Design the upright of a rolling stand that carries an EEG headbox.
- It stands on a cast hub whose top is 130 mm above the floor. A solid plug, fixed inside the upright's lower end, joins the two.
- A cap slips over the top end and rests on it at 900 mm. It must turn, so that the headbox can face the patient, and a knob clamps it.
- An electrode basket is clamped on at about 640 mm and may be set higher or lower.
- Plug, cap and clamp will be made to suit the upright, which may be 25 to 38 mm across.
- Headbox and bracket weigh about 1.5 kg. If a castor catches on a door sill, somebody may pull at the top with 50 N.
- The top should not visibly bend. 100 a year.

Cap and basket clamp must both turn and slide, which calls for a plain round outside without holes or steps. A sawn length of steel tube is exactly that, and steel lets the plug be brazed in. Tube and plug are powder coated together afterwards, with the plug's thread and the part that enters the hub masked, because a coat there would take up the play of the fit.

From the hub at 130 mm to the cap at 900 mm the length is 770 mm. I choose 32 x 1.5 mm tube. A 50 N pull at the top gives 38.5 N m at the foot. With a section modulus of 1,047 mm³ that is 37 MPa, and the top moves by about 2 mm. The tube weighs 0.9 kg. With headbox and bracket that makes 2.4 kg above a base of about 2 kg, so the stand's weight does not lie low. With its basket the stand weighs about 5 kg. Its five castors stand 0.2 m out, so the line through two neighbours lies 0.2 x cos 36° = 0.162 m from the tube's axis, and wheels that trail behind take off another 0.017 m. That leaves 0.145 m: 5 x 9.81 x 0.145 / 0.9 = 8 N at the top tips it over two castors caught on a sill, long before the tube is in danger. It must be lifted over door sills by the tube, not pulled across by its top.

Both ends are sawn square, because the cap rests on one and the other stands on the hub.

The model, in build123d:

```python
"""Pole: the stand's upright. z = 0 is its lower end, on the hub, 130 mm above the floor."""

from build123d import *

STAND_CASTOR = dict(d=46, w=40, tyre=13, h=54, trail=17, stem=8, length=12, boss=18)
STAR_Z = STAND_CASTOR["h"]
STAR_HUB_Z = (24, 76)
POLE_D = 32
POLE_WALL = 1.5
POLE_TOP = 900
POLE_Z = STAR_Z + STAR_HUB_Z[1]
UP = (Align.CENTER, Align.CENTER, Align.MIN)
CUT = Mode.SUBTRACT


def tube(d, wall, length):
    Cylinder(d / 2, length, align=UP)
    Cylinder(d / 2 - wall, length, align=UP, mode=CUT)


with BuildPart() as pole:
    tube(POLE_D, POLE_WALL, POLE_TOP - POLE_Z)

result = pole.part
```
